Inside a turning litter drum one wall must separate the cat's room below, a litter pocket at the right and a waste bin above. Origin on the drum's axis; x right, y back, z up; at rest this frame is turned so that +x points 30 degrees upward.

- Shell: two halves with their seam at z 0, inner radius 236.5. Inside, the front wall slopes from y -210 at the rim out to -244 at radius 163 and from there at 4 degrees to -248 at radius 105, and the rear wall from 181 at the rim out to 201 near the axis; their corners are rounded by 36.5 and 66.5. Over the rollers' tracks, at y -180 and 115, ribs 12 mm deep and up to 2.6 thick run round the inside of the upper half. Screw bosses at x -125, z 178 and x 42, z 212, each at y -196 and 130; a fifth screw comes down at x -174, y -3.5, z 118. A ledge at x 82 can back a wall.
- Entrance: radius 101, in front.
- Bin: x -160 to 68, y -162 to 97, its frame at z 111. Waste enters through x -22 to 52, y -140 to 75, with a 6 mm foam seal squeezed to 4.
- Sieve: hinge at x 156, z -90, 12 mm knuckles from y -204 to -192 and from 137 to 149, 3 mm pins.
- Liner frame: its edge, at x -227, z -52, is to be held down.

It carries 3.5 kg of waste and 4 kg of litter, in every attitude. 30,000 a year.

Litter and clumps slide on this wall and the cat brushes against it, so it is one smooth PP moulding, 3 mm thick, with its stiffening ribs on the far side. The bin's seat lies at z 104, just above the entrance. From its right end a roof falls at 43 degrees to a slide that ends at the sieve's hinge; clumps take this way to the bin when the drum is overturned. On the left a ramp runs down and stands on the liner frame.

An upright baffle at x 84 closes the litter pocket. It is only 1.4 mm thick at its edge, since the litter presses it onto the shell's ledge. Three fins stiffen baffle, roof and slide.

Four hollow towers rise from the seat to the shell's bosses, with the screws inside them. Curbs and two rails locate the bin, and a rim round the mouth holds the seal. Below, guides lead clumps to the mouth. Side pins in the mould form the hinge holes.

The model, in FreeCAD:

```python
"""Partition."""

import FreeCAD as App
import Part
from FreeCAD import Vector
from math import atan2, cos, degrees, hypot, radians, sin, tan

DRAFT = 1
RIB_DRAFT = 0.5
BOSS_D, PILOT_D, SCREW_HOLE_D = 7, 2.9, 3.9  # for 3.5 mm thread-forming screws
TOWER_D, TOWER_TOP = 13, 2.5  # hollow posts that screws go up through
PIN_PRESS_D = 2.92
DRUM_R, SHELL = 240, 3.5
FRONT_Y, FRONT_SLOPE, FRONT_ROUND = -212, 25, 40
REAR_Y, REAR_SLOPE, REAR_ROUND = 184, 5, 70
NOSE_SLOPE = 4  # the front wall under the entrance ring
SEAM_TILT = 30
HOOP_DEEP, HOOP_TIP, HOOP_ROOT, HOOP_END = 12, 1.6, 2.6, 1.2  # ribs inside the rollers' tracks
RING_R = 164
FRAME_TOP = -159
PARTITION, PARTITION_GAP = 3, 0.25
RAMP_FOOT_X = -170.5
SEAT_Z, SEAT_LEFT, SEAT_RIGHT = 104, -167, 66
HINGE_R, SLIDE_LEAN, SLIDE_TOP, HINGE_GAP = 180, 10, 42, 6  # 4.5 L of litter pass under the hinge
BAFFLE_X, BAFFLE_TIP = 84, 1.4  # the litter pocket's end wall
MOUTH_X, MOUTH_Y, MOUTH_ROUND = (-22, 52), (-140, 75), 10
TOWERS = [(x, y, z) for x, z in ((-125, 178), (42, 212)) for y in (-196, 130)]
EAR_R, EAR_WIDE, EAR_HIGH, SIEVE_EARS = 4.5, 8, 34, (-205, 150)
GUIDE_X, GUIDE_YS, GUIDE_EDGE = 138, (-248, 195), [(0, 101), (56, 66), (110, 14), (145, 4), (145, -20), (0, -20)]
FUNNEL_X, FUNNEL_YS, FUNNEL_HIGH = -140, (-243, 188), (22, 12)
FIN_EDGE = [(BAFFLE_X, 150), (150, 62, 20), (152, -54), (BAFFLE_X, -54)]
CHEEK = 3
BIN_X = (-160, 68)
BIN_Y = (-162, 97)
BIN_MID = (sum(BIN_X) / 2, sum(BIN_Y) / 2)
SEAL_ROOM = 4
SEAL_RIM = 1.8
BAG_FRAME_Z = SEAT_Z + PARTITION + SEAL_ROOM
CURB_OUT = 4.5
NICHE_Y = 29
TIE_AT = (-174, BIN_MID[1] + NICHE_Y, 118)
ROLLER_YS = (-180, 115)
DOWN = Vector(0, 0, -1)
BACK = Vector(0, 1, 0)
FAR = 400


def slope(angle):
    return tan(radians(angle))


def polar(r, angle):
    return r * cos(radians(angle)), r * sin(radians(angle))


def to_seam(x, z):
    """A place in the level drum, seen in the tilted frame of its seam."""
    return polar(hypot(x, z), degrees(atan2(z, x)) - SEAM_TILT)


def outline(place, *corners):
    """A closed wire through the corners; a third number rounds that corner."""
    points = [Vector(c[0], c[1], 0) for c in corners]
    bends = []
    for c, at, last, following in zip(corners, points, points[-1:] + points[:-1], points[1:] + points[:1]):
        if len(c) > 2:
            a, b = (last - at).normalize(), (following - at).normalize()
            half = a.getAngle(b) / 2
            middle = (a + b).normalize()
            bend = [at + a * (c[2] / tan(half)), at + middle * (c[2] / sin(half) - c[2]), at + b * (c[2] / tan(half))]
        else:
            bend = [at]
        bends.append([place(p.x, p.y) for p in bend])
    edges = []
    for bend, following in zip(bends, bends[1:] + bends[:1]):
        if len(bend) > 1:
            edges.append(Part.Arc(*bend).toShape())
        edges.append(Part.LineSegment(bend[-1], following[0]).toShape())
    return Part.Wire(edges)


def beside(path, by):
    """The open path moved to its left, with its corner radii."""
    ways = [Vector(b[0] - a[0], b[1] - a[1], 0).normalize() for a, b in zip(path, path[1:])]
    moved = []
    for c, a, b in zip(path, [ways[0], *ways], [*ways, ways[-1]]):
        shift = Vector(-a.y - b.y, a.x + b.x, 0) * (by / (1 + a.dot(b)))
        moved.append((c[0] + shift.x, c[1] + shift.y, *[r - by * (1 if a.cross(b).z > 0 else -1) for r in c[2:]]))
    return moved


def turned(*corners):
    """A body round the y axis, from (radius, y) corners."""
    wire = outline(lambda r, y: Vector(0, y, -r), *corners)
    return Part.Face(wire).revolve(Vector(0, 0, 0), BACK, 360)


def along_y(corners, y0=-FAR, y1=FAR):
    """A prism from (x, z) corners."""
    wire = outline(lambda x, z: Vector(x, y0, z), *corners)
    return Part.Face(wire).extrude(Vector(0, y1 - y0, 0))


def pad(xs, ys, z0, z1, r=0, draft=DRAFT):
    """A block with corners of radius r that narrows from z0 to z1."""
    wires = []
    for z, less in ((z0, 0), (z1, abs(z1 - z0) * slope(draft))):
        (x0, x1), (y0, y1) = spread(xs, -less), spread(ys, -less)
        corners = [(x0, y0), (x1, y0), (x1, y1), (x0, y1)]
        if r:
            corners = [(x, y, r - less) for x, y in corners]
        wires.append(outline(lambda x, y: Vector(x, y, z), *corners))
    return Part.makeLoft(wires, True, True)


def rib(a, b, tip_z, root_z, tip):
    """A wall from a to b that thickens from its tip to its root."""
    half = hypot(b[0] - a[0], b[1] - a[1]) / 2
    wall = pad((-half, half), (-tip / 2, tip / 2), tip_z, root_z, draft=-RIB_DRAFT)
    wall = wall.rotated(Vector(0, 0, 0), Vector(0, 0, 1), degrees(atan2(b[1] - a[1], b[0] - a[0])))
    return wall.translated(Vector((a[0] + b[0]) / 2, (a[1] + b[1]) / 2, 0))


def post(at, way, d, length, draft=DRAFT):
    """A boss or core pin of diameter d at its tip, which widens along the way."""
    if draft:
        return Part.makeCone(d / 2, d / 2 + length * slope(draft), length, Vector(*at), way)
    return Part.makeCylinder(d / 2, length, Vector(*at), way)


def pilot(at, way, depth, d=PILOT_D, draft=RIB_DRAFT + 0.1):
    """A cored hole with a lead-in: tapered for a screw, straight for a pin."""
    lead_in = Part.makeCone(d / 2 + 0.4, d / 2, 0.5, Vector(*at), way)
    core = Part.makeCone(d / 2, d / 2 - depth * slope(draft), depth - 0.5, Vector(*at) + way * 0.5, way)
    return lead_in.fuse(core)


def cheeks(ys, z, *reach):
    """The room of a hinge lug's two walls, which are thickest at z and taper toward each reach."""
    walls = [pad((-FAR, FAR), (y, y + CHEEK), z, z + by, draft=RIB_DRAFT + 0.1)
             for y in (ys[0], ys[1] - CHEEK) for by in reach]
    return walls[0].multiFuse(walls[1:])


def screw_well(x, y, z):
    """The inside of a hollow tower, through which a screw goes up to z."""
    well = post((x, y, z - TOWER_TOP), DOWN, TOWER_D - 4, min(z, 125))
    return well.fuse(post((x, y, z), DOWN, SCREW_HOLE_D, TOWER_TOP, 0))


def spread(span, by):
    return span[0] - by, span[1] + by


def about(middle, half):
    return middle - half, middle + half


def front_y(r):
    return FRONT_Y - (DRUM_R - r) * slope(FRONT_SLOPE)


def nose_y(r, inset=0):
    return front_y(RING_R) - (RING_R - r) * slope(NOSE_SLOPE) + inset / cos(radians(NOSE_SLOPE))


def rear_y(r, inset=0):
    return REAR_Y + (DRUM_R - r) * slope(REAR_SLOPE) - inset / cos(radians(REAR_SLOPE))


def drum_path(inset, front_r=20, rear_r=10):
    skin = [(20, nose_y(20)), (RING_R, front_y(RING_R)), (DRUM_R, FRONT_Y, FRONT_ROUND), (DRUM_R, REAR_Y, REAR_ROUND), (20, rear_y(20))]
    return [(front_r, nose_y(front_r, inset)), *beside(skin, inset)[1:-1], (rear_r, rear_y(rear_r, inset))]


def drum_body(inset):
    """The solid drum, so far inside its skin."""
    path = drum_path(inset)
    return turned((0, path[0][1]), *path, (0, path[-1][1]))


HINGE_AT = to_seam(HINGE_R, 0)


def hoops(start, to, grow=0):
    """The ribs inside the rollers' tracks, which thin out toward their ends at the height start."""
    tip, root = DRUM_R - SHELL - HOOP_DEEP - grow, DRUM_R - SHELL + 0.5
    ribs = []
    for y in ROLLER_YS:
        (a, b), (c, d) = about(y, HOOP_TIP / 2 + grow), about(y, HOOP_ROOT / 2 + grow)
        hoop = turned((tip, a), (root, c), (root, d), (tip, b))
        ribs.append(hoop.common(rib((-FAR, y), (FAR, y), start, to, HOOP_END + 2 * grow)))
    return ribs


def partition_path(rise):
    """The face toward the cat, from the ramp's foot over the seat and down to the sieve's hinge."""
    def slide(up):
        return HINGE_AT[0] - up * sin(radians(SLIDE_LEAN)), HINGE_AT[1] + up * cos(radians(SLIDE_LEAN))

    foot, corner = Vector(*to_seam(RAMP_FOOT_X, FRAME_TOP), 0), Vector(SEAT_LEFT, SEAT_Z, 0)
    start = foot + (foot - corner).normalize() * 8
    knee = slide((SLIDE_TOP - HINGE_AT[1]) / cos(radians(SLIDE_LEAN)))
    return beside([(start.x, start.y), (SEAT_LEFT, SEAT_Z, 8), (SEAT_RIGHT, SEAT_Z, 8), (*knee, 30), slide(HINGE_GAP)], rise)


def under_partition(rise):
    path = partition_path(rise)
    return along_y([*path, (0, -DRUM_R)])


def sieve_ears():
    return [(SIEVE_EARS[0] - EAR_WIDE, SIEVE_EARS[0]), (SIEVE_EARS[1], SIEVE_EARS[1] + EAR_WIDE)]


top, (hx, hz) = SEAT_Z + PARTITION, HINGE_AT
curbs, stop = spread(BIN_Y, CURB_OUT), BIN_X[1] + 2
partition = along_y([*partition_path(0), *partition_path(PARTITION)[::-1]], -260, 220)

baffle = rib((BAFFLE_X, -260), (BAFFLE_X, 220), DRUM_R - SHELL, 70, BAFFLE_TIP)
ribs = [baffle.cut(hoops(0, DRUM_R, 2 * PARTITION_GAP))]
for y in curbs:  # curbs round the bin
    ribs.append(rib((BIN_X[0] - 2.5, y), (BAFFLE_X, y), top + 8, 80, 1.6))
for x in (BIN_X[0] - 2, stop):
    ribs.append(rib((x, curbs[0]), (x, curbs[1]), top + 8, 90, 1.6))
for y in spread(BIN_Y, -8):  # the two rails that it lies on
    ribs.append(rib((BIN_X[0] - 2, y), (stop, y), BAG_FRAME_Z, 80, 1.8))
for y in (curbs[0], BIN_MID[1], curbs[1]):  # fins that stiffen baffle, roof and slide
    ribs.append(rib((0, y), (HINGE_R, y), FIN_EDGE[0][1], FIN_EDGE[-1][1], 1).common(along_y(FIN_EDGE)))
for x, y, z in TOWERS:
    ribs.append(post((x, y, z), DOWN, TOWER_D, z - 80))
ribs.append(post(TIE_AT, DOWN, BOSS_D - 0.4, 40, RIB_DRAFT))
ribs = ribs[0].multiFuse(ribs[1:]).cut(under_partition(PARTITION / 2))
partition = partition.fuse(ribs)

rim = pad(spread(MOUTH_X, SEAL_RIM), spread(MOUTH_Y, SEAL_RIM), top, BAG_FRAME_Z - 1, MOUTH_ROUND + SEAL_RIM)  # the odour seal sits round this rim
partition = partition.fuse(rim).removeSplitter()
partition = partition.cut(pad(MOUTH_X, MOUTH_Y, SEAT_Z - 1, BAG_FRAME_Z, MOUTH_ROUND, -DRAFT))

guide_room = under_partition(PARTITION / 2).cut(along_y(GUIDE_EDGE))
for start, end in zip(GUIDE_YS, spread(MOUTH_Y, 3)):  # guides that lead the clumps to the mouth
    partition = partition.fuse(rib((GUIDE_X, start), (MOUTH_X[1] + 2, end), 0, top, 1.1).common(guide_room))
funnel = along_y([(FUNNEL_X + 1, top), (FUNNEL_X + 4, SEAT_Z - FUNNEL_HIGH[0], 8), (MOUTH_X[0] - 4, SEAT_Z - FUNNEL_HIGH[1], 3), (MOUTH_X[0] - 3, top)])
for start, end in zip(FUNNEL_YS, spread(MOUTH_Y, 3)):  # and the litter, when the drum turns the other way to empty itself
    partition = partition.fuse(rib((FUNNEL_X, start), (MOUTH_X[0] - 2, end), SEAT_Z - FUNNEL_HIGH[0], SEAT_Z + 1, 1.4).common(funnel))

ear = [(hx - EAR_R, hz - EAR_R, EAR_R - 0.1), (hx + EAR_R, hz - EAR_R, EAR_R - 0.1), (hx + EAR_R, hz + 1),
       (hx - 3, hz + EAR_HIGH), (hx - EAR_R - 0.6, hz + EAR_HIGH)]
for y0, y1 in sieve_ears():
    partition = partition.fuse(along_y(ear, y0 - 1, y1 + 1).common(cheeks((y0, y1), hz, 40, -10)))
    partition = partition.cut(post((hx, y0 - 1, hz), BACK, PIN_PRESS_D, EAR_WIDE + 2, 0))
partition = partition.removeSplitter()

partition = partition.cut([screw_well(*at) for at in TOWERS] + [pilot(TIE_AT, DOWN, 20)])
partition = partition.common(drum_body(SHELL + PARTITION_GAP))
below = Part.makeBox(2 * FAR, 2 * FAR, FRAME_TOP + FAR, Vector(-FAR, -FAR, -FAR))
partition = partition.cut(below.rotated(Vector(0, 0, 0), BACK, SEAM_TILT))  # the ramp stands on the liner frame and holds it down

result = partition.removeSplitter()
Part.show(result)
```
